- Closed housing for a 48 V pack on the right-hand pod of a field carrier.
- Datum: lower corner at the crop side and the drive box; x along the pod, d outward, z up.
- Pack: 110 deep, 190 long, 130 high, 5.5 kg, with a 16 mm socket on top and a 25 mm handle toward the door. It goes in from outside, at d = 148, where a 4 mm door frame closes the box.
- Room: 152 mm deep with the door frame; a leg's foot starts at x = 317, a rail at z = 220.
- Deck below: M6 bolts at x = 59 and 269, d = 30 and 90.
- Cables to the drive box: a 26 mm grommet through the wall at x = 0, d = 118, z = 155.
- Conduit gland, M20: crop-side wall, x = 255, z = 157.
- Fuse holder: M4 fixings on the same wall, x = 80 and 134, z = 161.
- Rain and mud. 30 a year.

At 30 a year a pressing tool is out of the question, so the box is laser cut and folded from one blank of 1.5 mm DC01. Crop-side wall, roof, floor and both ends form a pan, open toward the door.

It is 284 mm long, 183 mm high and 148 mm deep. The pack has room for padding and cables, and the box stays clear of leg and rail.

Small reliefs let the corners fold. They are then welded shut and ground smooth, which keeps water out.

The floor has four 8.7 mm holes for clinch nuts, so the deck bolts are tightened from below. Two 4 mm holes take pressed studs for the fuse holder. The gland gets 20.5 mm and the grommet 26 mm. The shell is powder coated, with its threads masked.

The model, in FreeCAD:

```python
"""Right battery box.

The solid's axes are not the brief's: its x is the brief's x + 53, its y is the brief's z + 317 (up), and its z is the brief's d (outward).
The places below are named by the pod's axes instead: Y is the brief's x + 53, Z is the brief's z + 317, and u is the brief's d - 76.
"""

import math
import FreeCAD as App
import Part
from FreeCAD import Vector

SIDES = (-1, 1)
HALF = 76
DECK_Z = 317
SHEET, BEND_R, RELIEF, CORNER_GAP, FACE_T, BOX_TOP = 1.5, 1.5, 4, 0.2, 4, 500
BOX_DEEP = 2 * HALF - FACE_T
FLOOR_Z = DECK_Z + SHEET
SEAM_Y = 53
BACK_Y = 337
BATTERY_BOX = (SEAM_Y, BACK_Y)
BATTERY_BOLTS = [(u, y) for y in (112, 322) for u in (-46, 14)]
CLINCH = {3: (4.2, 6.3, 1.5), 6: (8.7, 11, 4)}  # self-clinching nuts: hole, body and height
STUD_HOLE = 4
GLAND_HOLE = 20.5
GLAND_AT = (308, 474)
GROMMET_HOLE = 26
GROMMET_AT = (42, 472)
FUSE_Y, FUSE_Z = 160, 478
RACK_EAR = 27


def disc(d, z0, z1, at=((0, 0),)):
    """Round bosses or holes along z."""
    return [Part.makeCylinder(d / 2, z1 - z0, Vector(x, y, z0)) for x, y in at]


def block(xs, ys, zs):
    """A box between limits."""
    return Part.makeBox(xs[1] - xs[0], ys[1] - ys[0], zs[1] - zs[0], Vector(xs[0], ys[0], zs[0]))


def outline(corners, placement):
    """A closed face through square corners (x, y) or (x, y, radius)."""
    points = [Vector(c[0], c[1], 0) for c in corners]
    runs = []
    for i, corner in enumerate(corners):
        p = points[i]
        r = corner[2] if len(corner) == 3 else 0
        back = (points[i - 1] - p).normalize() * r
        ahead = (points[(i + 1) % len(points)] - p).normalize() * r
        middle = p + (back + ahead) * (1 - math.sqrt(0.5))
        runs.append((p + back, middle, p + ahead))
    edges = []
    for i, (start, middle, end) in enumerate(runs):
        edges.append(Part.LineSegment(runs[i - 1][2], start).toShape())
        if len(corners[i]) == 3:
            edges.append(Part.Arc(start, middle, end).toShape())
    return Part.Face(Part.Wire(edges)).transformed(placement.toMatrix())


def channel(ends, placement):
    """The section of a sheet folded to a U, as deep as the boxes."""
    a, b = ends
    return outline([(a, BOX_DEEP), (a, 0, BEND_R + SHEET), (b, 0, BEND_R + SHEET), (b, BOX_DEEP),
                    (b - SHEET, BOX_DEEP), (b - SHEET, SHEET, BEND_R), (a + SHEET, SHEET, BEND_R), (a + SHEET, BOX_DEEP)], placement)


def pan(box):
    """Inner wall, roof, floor and both ends, folded from one blank. Its corners and their reliefs are welded shut and ground smooth"""
    y0, y1 = box
    across = App.Placement(Vector(y0 + RELIEF, 0, 0), App.Rotation(Vector(1, 1, 1), 120))
    upright = App.Placement(Vector(0, DECK_Z + RELIEF, 0), App.Rotation(Vector(1, 0, 0), 90))
    shell = channel((DECK_Z, BOX_TOP), across).extrude(Vector(y1 - y0 - 2 * RELIEF, 0, 0))
    parts = [channel(box, upright).extrude(Vector(0, BOX_TOP - DECK_Z - 2 * RELIEF, 0))]
    for z in (DECK_Z, BOX_TOP - SHEET):
        parts.append(block(box, (z, z + SHEET), (RELIEF, BOX_DEEP)))
    for y in (y0, y1 - SHEET):
        parts.append(block((y, y + SHEET), (FLOOR_Z + CORNER_GAP, BOX_TOP - SHEET - CORNER_GAP), (RELIEF, BOX_DEEP)))
    return shell.multiFuse(parts).removeSplitter()


def floor_holes(d, at):
    return [Part.makeCylinder(d / 2, 4 * SHEET, Vector(y, DECK_Z - 2 * SHEET, u + HALF), Vector(0, 1, 0)) for u, y in at]


def end_holes(d, y, at):
    return [Part.makeCylinder(d / 2, 4 * SHEET, Vector(y - 2 * SHEET, z, u + HALF), Vector(1, 0, 0)) for u, z in at]


FUSE_STUDS = [(FUSE_Y + s * RACK_EAR, FUSE_Z) for s in SIDES]


def make_right_battery_box():
    holes = disc(GLAND_HOLE, 0, SHEET, [GLAND_AT])
    holes += floor_holes(CLINCH[6][0], BATTERY_BOLTS)
    holes += disc(STUD_HOLE, 0, SHEET, FUSE_STUDS)
    holes += end_holes(GROMMET_HOLE, SEAM_Y, [GROMMET_AT])
    return pan(BATTERY_BOX).cut(holes)


result = make_right_battery_box()
Part.show(result)
```
